- Function: fixed abutment for the jack screw that tensions a crawler's track.
- Datum: the point on the side plate's outer face below the jack's axis, where the jack's head touches the post.
- Jack: M8 hexagon head, 13 mm across flats. Its axis runs along the track, 11 mm out from the plate, and it pushes rearward.
- Side plate: 12 mm thick, with two 6.6 mm holes, 20 above and 20 below the axis, 6.5 mm behind the datum. They are reached from the plate's far side.
- Behind: a rocking wheel carrier sweeps to within 14.5 mm of the datum.
- Force: 760 N, from both chain runs at peak pull.
- Mud and water.
- 120 a year are needed.

The jack pushes 11 mm out from the plate, so it tries to tip the post: 760 x 11 = 8.4 N·m. The holes lie 6.5 mm from the rear edge, and the two screws together take 8.4 / 0.0065 = 1,290 N. That is 645 N each, easy for M6.

Thickness is 13 mm, which centres the holes and leaves 1.5 to the swinging carrier. The post stands 20 mm out. After a 1.5 mm chamfer its flat reaches 18.5, just as far as the corners of the jack's head.

The length of 64 puts each screw's centre 12 mm from an end. The M6 threads are blind, 14.5 deep from the foot, so mud stays out of them.

It is milled from 6061-T6 bar and anodised. Steel would add weight to a part that hardly needs the strength.

The part in FreeCAD (millimetres):

```python
"""Tension post. The origin is the middle of its foot, 6.5 behind the datum; x points rearward, y along the post's length and z out from the side plate."""

import FreeCAD as App
import Part
from FreeCAD import Vector
from math import radians, tan

SIDES = (-1, 1)
PITCH = {2: 0.4, 2.5: 0.45, 3: 0.5, 4: 0.7, 5: 0.8, 6: 1, 8: 1.25, 12: 1.5, 20: 1.5, 24: 1.5}


def mirrored(*points):
    """Each point, and its twin across the x axis."""
    return [(x, s * y) for x, y in points for s in SIDES]


POST_SIZE, POST_SCREWS = (13, 64, 20), mirrored((0, 20))


def drill_point(d, depth):
    return Part.makeCone(d / 2, 0, d / 2 / tan(radians(59)), Vector(0, 0, depth))


def tapped(size, depth):
    """A blind thread, with its core hole two pitches deeper."""
    core = round(size - PITCH[size], 2)
    core_depth = depth + 2 * PITCH[size]
    thread = Part.makeCylinder(size / 2, depth)
    core_hole = Part.makeCylinder(core / 2, core_depth)
    return thread.multiFuse([core_hole, drill_point(core, core_depth)]).removeSplitter()


def top_edges(part):
    top = part.BoundBox.ZMax
    return [e for e in part.Edges if abs(e.CenterOfMass.z - top) < 0.01]


length, width, height = POST_SIZE
post = Part.makeBox(length, width, height, Vector(-length / 2, -width / 2, 0))
post = post.makeChamfer(1.5, top_edges(post))
for x, y in POST_SCREWS:
    post = post.cut(tapped(6, 14.5).translated(Vector(x, y, 0)))

result = post.removeSplitter()
Part.show(result)
```
